At the left end of a window air conditioner's hot coil we need a support that also closes the cabinet's back beside the fins. Datum: the fin stack's left end (x = 0), its front (y = 0) and the pan's floor (z = 0). The stack is 36.4 mm deep, 252 mm high and stands on the floor.

Twenty-four 7 mm copper tubes pass through and are expanded: a front row at y = 9.1, from z = 5.25, and a rear row at y = 27.3, from z = 15.75, both at 21 mm pitch. The pan's rear wall has its inner face at y = 42, a 3 mm bend radius at the floor and a screw hole at x = -12, z = 17. The cabinet's rear lip has its inner face in the same plane and a hole at x = -12, z = 258. The cabinet's side is at x = -61, its top at z = 271, and the corner between them has a 35 mm inside radius; side and corner end at y = 39. Gaps to the outside stay under 12.5 mm. The coil weighs about 1.5 kg and is wetted constantly. Make 200,000 a year.

One sheet of 1 mm galvanised steel, stamped in a progressive die, carries the tubes and closes the back. The web has twenty-four 7.2 mm holes, which the expanded tubes lock. Holes of 7 mm would leave the 7 mm tubes no play, so the tubes wouldn't slip through before they are expanded. At 7.2 mm they have 0.2 mm of play, and they must be expanded by as much to fill the holes.

At the rear it turns left into a flange 50 mm wide, which lies against both the pan's wall and the cabinet's lip. The flange ends 11 mm from the cabinet's side, under the 12.5 mm allowed. Two 3.2 mm holes, at z = 17 and 258, take tapping screws from outside, so the plate also ties the lip to the pan.

Flange and bend start 5 mm above the floor, clear of the pan's rounded edge. Only the part of the web beside the fins goes down to the floor, and the coil stands on it. The plate ends at z = 265, 7 mm above the upper screw. Seen from behind, the flange's upper corner crosses the cabinet's rounded one, but it lies 2 mm behind that corner's edge, so they don't touch.

The model, in CadQuery:

```python
"""Left condenser plate. End plate of the coil's left side (s = -1). Its flange closes the cabinet's back beside the fins."""

from math import cos, radians
import cadquery as cq

STEEL = 1
PILOT = 3.2
PAN_Z = 30
PAN_Y = (24, 388)
PAN_EDGE_R = 4
PAN_SCREW_Z = 48
LIP_SCREW_Z = 289
FLOOR = PAN_Z + STEEL
REAR = PAN_Y[1] - STEEL
TUBE_D = 7
TUBE_PLAY = 0.2  # lets the tubes slip through; expanding them takes it up
TUBE_PITCH = 21
ROW_PITCH = TUBE_PITCH * cos(radians(30))  # wide enough for a return bend from row to row
FLANGE_X, COIL_SCREW = 200, 12
COND_X, COND_Y, COND_Z, COND_TUBES = -150, 345, FLOOR, 12


def tube_holes(count):
    """Tube centres (y, z) in a fin: up the front row, then up the rear row."""
    return [((row + 0.5) * ROW_PITCH, (k + 0.25 + row / 2) * TUBE_PITCH) for row in (0, 1) for k in range(count)]


s = -1

x, y = s * STEEL / 2, REAR - STEEL / 2 - COND_Y
flange = s * FLANGE_X - COND_X
bottom, top = PAN_EDGE_R + 1, LIP_SCREW_Z + 7 - COND_Z
back, inner = y + STEEL / 2, y - STEEL / 2

# Folded sheet, with an inside bend radius of one thickness
plate = (
    cq.Workplane("XY", origin=(0, 0, bottom))
    .polyline([(flange, back), (0, back), (0, 0), (s * STEEL, 0), (s * STEEL, inner), (flange, inner)])
    .close()
    .extrude(top - bottom)
)
plate = plate.edges("|Z and >X and >Y").fillet(2 * STEEL)
plate = (
    plate.edges("|Z")
    .edges(cq.selectors.NearestToPointSelector((s * STEEL, inner, (bottom + top) / 2)))
    .fillet(STEEL)
)

# The web reaches down to the floor between the flange and the front
foot = cq.Workplane("XY").box(STEEL, 2 * ROW_PITCH, TUBE_PITCH, centered=(True, False, False)).translate((x, 0, 0))
plate = plate.union(foot)

tubes = cq.Workplane("YZ").pushPoints(tube_holes(COND_TUBES)).circle((TUBE_D + TUBE_PLAY) / 2).extrude(3, both=True)
screws = (
    cq.Workplane("XZ", origin=(0, y, 0))
    .pushPoints([(s * COIL_SCREW, z - COND_Z) for z in (PAN_SCREW_Z, LIP_SCREW_Z)])
    .circle(PILOT / 2)
    .extrude(3, both=True)
)

result = plate.cut(tubes).cut(screws)
```
